One side of a robot finger's middle link holds the small gears that move the fingertip; this part closes them in. x runs outward; (y, z) from the middle joint's axis, mm.
- It seats on the link at x = 7.2. Nothing may pass x = 10.
- 2 mm pins: the joint's shaft at (0, 0), a dowel at (-3.9, 13.8), and the fingertip's pivot at (2, 30), which ends at x = 8.2 and which this part alone must hold. The pivot's bearing is centred at x = 3.95 and loads it with 7 N.
- A gear on that pivot ends at x = 6.4 and must be kept in, with 0.05 play.
- A wheel of 11.7 diameter at (3.47, 21.64) reaches x = 7.35; its 1.52 journal needs a bearing. A pinion of 2.8 diameter at (2, 15.1) reaches x = 7.4.
- M1.6 countersunk screws at (-3.8, 18) and (5.9, 11).
- 25 a year.

Two things set the thickness. An M1.6 countersink is 0.9 mm deep, and wheel and pinion stand up to 0.2 mm above the seat. A 1.1 mm plate takes both: a 0.3 mm recess over the gears leaves at least 0.1 mm of air and 0.8 mm of metal, in which the wheel's journal runs in a 1.55 mm hole.

The fingertip's pivot needs a longer seat than that. A boss of 2.1 mm radius reaches inward to x = 6.45, so the pin is held over 1.6 mm, past a lead-in of 0.15 mm. From there to the bearing is 2.65 mm, and 7 N makes 19 N mm, or about 24 MPa in the pin. The end of the same boss keeps the gear in, with the 0.05 mm asked for.

The outline runs from joint to joint, with one round window of 9 mm, clear of wheel and pinion. A second one of 6 mm at (-1.2, 23.6) would lie over the wheel and bare up to 3.8 mm of its rim, where a thread or a loose wire can be drawn in, so the plate is left whole there. The plate is milled from 7075-T6, and the pins' bores are 2.02 mm. A 2 mm pin slides in that, so the fingertip's pivot is bonded into its bore with retaining compound, which must cure before the gear and the bearing go on the pin.

CAD program (CadQuery, mm):

```python
"""Side plate. Cover over the tip gears, whose first stage runs in its recess. It carries the tip joint's pin."""

import math
import cadquery as cq

CLEAR = {1.6: 1.8, 2: 2.2, 2.5: 2.7, 3: 3.4, 5: 5.5}
COUNTERSINK = {1.6: 3.6, 2: 4.4, 5: 10.4}  # ISO 15065
lead_in = 0.15
pin_slip = 2.02
end_float = 0.05  # the play that a boss leaves
large_land_r = 2.1
module = 0.3
pinion_shift = 0.3
pinion_tip = 0.04  # added to a shifted pinion's addendum: contact ratio 1.17 or more, and over 1 with all the play taken up
small_z = 7
tip_wheel_z, tip_z, tip_sun_z = 37, 49, 11  # two spur stages and a planetary one, 182:1 at each tip
large_w = 0.8
tip_gear_w = 0.75
tip_sun_w = 0.9
gear_gap = 0.15
journal_hole = 1.55
second_l = 30
dip_y = 2
inner_b = 7.2
outer_b = 8.3
plate_r = 7.6
dip_r = 8
middle_screws, middle_dowel = [(-3.8, 18), (5.9, 11)], (-3.9, 13.8)
plate_eye, plate_eye_d = (6.7, 14.3), 1.5
hub_b = 4.7
tip_sun_x = hub_b + end_float
tip_face_x = tip_sun_x + tip_sun_w + tip_gear_w


def polar(r, angle, centre=(0, 0)):
    return centre[0] + r * math.cos(math.radians(angle)), centre[1] + r * math.sin(math.radians(angle))


def bearing_of(a, b):
    """Direction from a to b, in degrees."""
    return math.degrees(math.atan2(b[1] - a[1], b[0] - a[0]))


def centres(pinion, wheel):
    """Centre distance of a shifted pinion and its wheel."""
    return module * ((pinion + wheel) / 2 + pinion_shift)


dip_at = (dip_y, second_l)
tip_shaft_at = polar(centres(small_z, tip_z), -80, dip_at)
tip_motor_at = (dip_y, tip_shaft_at[1] - math.sqrt(centres(small_z, tip_wheel_z) ** 2 - (tip_shaft_at[0] - dip_y) ** 2))


def side(x):
    """Workplane with (y, z) at x; it extrudes toward +x."""
    return cq.Workplane("YZ", origin=(x, 0, 0))


def taper(plane, a, ra, b, rb):
    """Two circles and the tangents that join them."""
    way, lean = bearing_of(a, b), math.degrees(math.acos((ra - rb) / math.dist(a, b)))
    return (
        plane.moveTo(*polar(ra, way + lean, a))
        .threePointArc(polar(ra, way + 180, a), polar(ra, way - lean, a))
        .lineTo(*polar(rb, way - lean, b))
        .threePointArc(polar(rb, way, b), polar(rb, way + lean, b))
        .close()
    )


def fit_hole(body, at, d):
    """A through hole from at toward +x, with a lead-in."""
    return body.copyWorkplane(cq.Workplane("ZY", origin=at)).cskHole(d, d + 2 * lead_in, 90)


def tip_r(z):
    return module * (z / 2 + 1) + pinion_tip * (z <= tip_sun_z)


plate_window = (0.3, 7.5)

t = outer_b - inner_b
recess_t = tip_face_x + large_w + 2 * gear_gap - inner_b

plate = (
    side(inner_b).circle(plate_r).extrude(t)
    .union(taper(side(inner_b), (1, 2), 7, dip_at, dip_r - 0.1).extrude(t))
    .cut(side(inner_b).moveTo(*plate_window).circle(4.5).extrude(t))  # clear of wheel and pinion
)
recess = (
    side(inner_b)
    .moveTo(*tip_shaft_at).circle(tip_r(tip_wheel_z) + 0.25).extrude(recess_t)
    .moveTo(*tip_motor_at).circle(tip_r(small_z) + 0.4).extrude(recess_t)
)
plate = (
    plate.cut(recess)
    .copyWorkplane(side(outer_b))
    .pushPoints([middle_dowel]).hole(pin_slip)
    .pushPoints(middle_screws).cskHole(CLEAR[1.6], COUNTERSINK[1.6], 90)
    .pushPoints([tip_shaft_at]).hole(journal_hole)
    .pushPoints([plate_eye]).hole(plate_eye_d)
)
land = side(tip_face_x + end_float).moveTo(*dip_at).circle(large_land_r).extrude(inner_b - tip_face_x - end_float)
plate = plate.union(land)
for x, at in ((inner_b, (0, 0)), (tip_face_x + end_float, dip_at)):
    plate = fit_hole(plate, (x, *at), pin_slip)

result = plate
```
